- Covers a short chain drive on the outside of a conveyor's wall, inside a beach robot. 40 a year.
- Datum: the larger sprocket's shaft. x runs up the conveyor's slope, y square to it and upward, depth outward from the wall.
- Larger sprocket with chain: radius 71 mm.
- Smaller one: at (-205, 20), radius 34 mm with chain, adjustable 3 mm along x.
- Both shafts end at depth 67. Their bearing flanges reach 65 mm to each side along x.
- Two posts with M6 threads end at depth 71, at (-103, -15) and (-103, 32).
- Frame posts stand at depth 111.
- The conveyor's pivot runs from its wall to a frame post at (98, 9), radius 20 mm.
- A mechanic must be able to take it off upward, through the open lid, with everything else in place.
- Falling sand must not stay inside. Salt air.

A closed case could not come off over the running gear, so this is a hood: a face and five walls, open below. With two screws out it lifts square to the slope, and sand drops through the same opening.

It is laser-cut and folded from 2 mm 5052, light enough for one hand and safe from red rust. The face rests on the posts, 4 mm beyond the shafts' ends. The walls are 69 mm deep and stop 4 mm short of the conveyor's wall, so they don't rub.

The outline stays close. The upper end wall clears the large chain by 3 mm and the pivot by 2 mm. The lower end clears the small shaft's bearing flange by almost 5 mm with the chain fully adjusted. Slanted corners take the place of square ones.

The part in FreeCAD (millimetres):

```python
"""Shaker guard. A hood that is open below: with its two screws out it lifts off the chain, square to the slope, and comes up through the open lid.
x and y run from the larger sprocket's shaft; z = 0 is the face's outer side, at depth 73, and z points away from the conveyor's wall."""

import FreeCAD as App
import Part
from FreeCAD import Vector
from math import tan

Z = Vector(0, 0, 1)
CLEAR = {3: 3.4, 4: 4.5, 5: 5.5, 6: 6.6, 8: 9, 10: 11, 12: 13.5, 16: 16.5}  # clearance holes
SKIN, SKIN_BEND, SEAM, RELIEF = 2, 2, 0.25, 1
SHAKER_GUARD_LINE = [(76, -40), (76, 40), (30, 80), (-240, 62), (-280, 32), (-280, -22), (20, -84)]  # from the larger sprocket's shaft
SHAKER_GUARD_POSTS, SHAKER_GUARD_DEPTH = ((-103, -15), (-103, 32)), 69


def drilled(shape, holes):
    """The shape less holes: (place, diameter, depth), each going down z."""
    return shape.cut([Part.makeCylinder(d / 2, depth + 0.5, place - Z * depth) for place, d, depth in holes])


face = [Vector(x, y, 0) for x, y in SHAKER_GUARD_LINE]
count = len(face)
walls = range(count - 2)  # the last two edges stay open
ways = [(face[(i + 1) % count] - face[i]).normalize() for i in range(count)]
inward = [Z.cross(way) for way in ways]

# The face stops short of its walls by the bend
back = SKIN + SKIN_BEND
starts = [face[i] + inward[i] * (back if i in walls else 0) for i in range(count)]
trimmed = [starts[i] + ways[i] * ((starts[i - 1] - starts[i]).cross(ways[i - 1]).dot(Z) / ways[i].cross(ways[i - 1]).dot(Z)) for i in range(count)]
solids = [Part.Face(Part.makePolygon(trimmed + trimmed[:1])).extrude(Z * -SKIN)]

# Where two walls meet, both stop short for a corner weld
seams = [0] * count
for i in walls[1:]:
    seams[i] = SKIN * tan(ways[i - 1].getAngle(ways[i]) / 2) + SEAM

for i in walls:
    way = ways[i]
    low, high = seams[i], (face[i + 1] - face[i]).Length - seams[i + 1]

    a, b = face[i] + way * low, face[i] + way * high
    top, bottom = Z * -back, Z * -SHAKER_GUARD_DEPTH
    wall = Part.makePolygon([a + top, b + top, b + bottom, a + bottom, a + top])
    solids.append(Part.Face(wall).extrude(inward[i] * SKIN))

    # The bend, with a relief at each welded corner
    low = max(low, (trimmed[i] - face[i]).dot(way)) + (RELIEF if seams[i] else 0)
    high = min(high, (trimmed[i + 1] - face[i]).dot(way)) - (RELIEF if seams[i + 1] else 0)
    a = face[i] + inward[i] * back + way * low
    b = face[i] + inward[i] * back + way * high
    section = Part.makePolygon([a, b, b - Z * SKIN, a - Z * SKIN, a])
    solids.append(Part.Face(section).revolve(a - Z * back, way, 90))

hood = solids[0].multiFuse(solids[1:]).removeSplitter()

result = drilled(hood, [(Vector(x, y, 0), CLEAR[6], 3) for x, y in SHAKER_GUARD_POSTS])
Part.show(result)
```
